Two uprights carry the lift ram's force down to a pallet truck's fork carriage: 600 a year. x is forward from the fork heel, z from the floor, forks lowered.

Each upright stands on the carriage plate's front face, x = 6, which starts at z = 10. It takes a 25 mm bush for the rocker shaft at x/z = 27/30.5 and a 16 mm pin at 92/323. There a link pushes back with 2.8 kN. A 40 mm square bar at x = 72 to 112, z = 346 to 386 joins both uprights, and through it the ram lifts each with up to 11 kN. A cable clip needs an M4 hole at 56/69.

The carriage rises 120 and moves 12.5 back halfway. A fixed cover has its back wall at x = 50 to 52, from z = 232 upward, and its roof's underside at 516. The deck opening ends at x = 124.

The upright must reach from the carriage, outside the cover, to the ram's head inside it. So it is a laser-cut S355 plate, 12 thick, shaped like a boot.

The foot runs forward under the cover's back wall. Its top is at z = 108, which becomes 228 with the forks up, 4 below the cover's edge. Above that a neck 52 wide, from x = 68 to 120, rises inside. Halfway through the lift it keeps 3.5 to the back wall, and it always has 4 or more to the deck. The top, at 388, stops 8 under the roof with the forks up.

The neck lies almost centred on the ram's line, so the lift mostly stretches it: 11,000/(52 × 12) = 18 MPa. The link bends it with 2.8 kN × 215 = 602 N m at its root, or 111 MPa.

At the carriage a sloping web lengthens the weld to z = 165. The bush hole and the pin hole are reamed in line after welding, as one shaft and one pin run through both uprights.

The part in build123d (millimetres):

```python
"""Tower, drawn lying flat: x is the brief's x, y is its z (height over the floor), and z = 0 is the middle of the plate's thickness."""

from build123d import *

PLATE = 12  # the frames' plate
FORK_BOTTOM = 10
CARRIAGE_T = 6
ROCKER_AT = (27, 30.5)
PIN = 16
SHAFT = 22
PIN_LEAD = 0.5
SHAFT_BUSH = (SHAFT, 25, 20, 32, 1.5)
TOWER_X = (68, 120)
NECK_TOP = 108
RAM_HEAD = (92, 323)
CROSSHEAD = 40
CROSSHEAD_Z = 346
TOWER_TOP = CROSSHEAD_Z + CROSSHEAD + 2
CLIP_SCREW = 12
TOWER_CLIP = (56, 81)


def mouths(part, *sizes):
    """The rims of the holes of these diameters."""
    return part.edges().filter_by(GeomType.CIRCLE).filter_by(lambda e: e.is_closed and round(2 * e.radius, 2) in sizes)


back, front = TOWER_X
with BuildPart() as tower:
    with BuildSketch() as outline:
        Polygon((CARRIAGE_T, FORK_BOTTOM), (55, FORK_BOTTOM), (front, 62), (front, TOWER_TOP), (back, TOWER_TOP),
                (back, NECK_TOP), (38, NECK_TOP), (CARRIAGE_T, 165), align=None)
        fillet(outline.vertices().filter_by(lambda v: v.X > CARRIAGE_T + 1), 7)
    extrude(amount=PLATE / 2, both=True)
    with Locations(ROCKER_AT):
        Hole(SHAFT_BUSH[1] / 2)
    with Locations(RAM_HEAD):
        Hole(PIN / 2)
    chamfer(mouths(tower, PIN), PIN_LEAD)
    with Locations((TOWER_CLIP[0], TOWER_CLIP[1] - CLIP_SCREW)):
        Hole(4 / 2)

result = tower.part
```
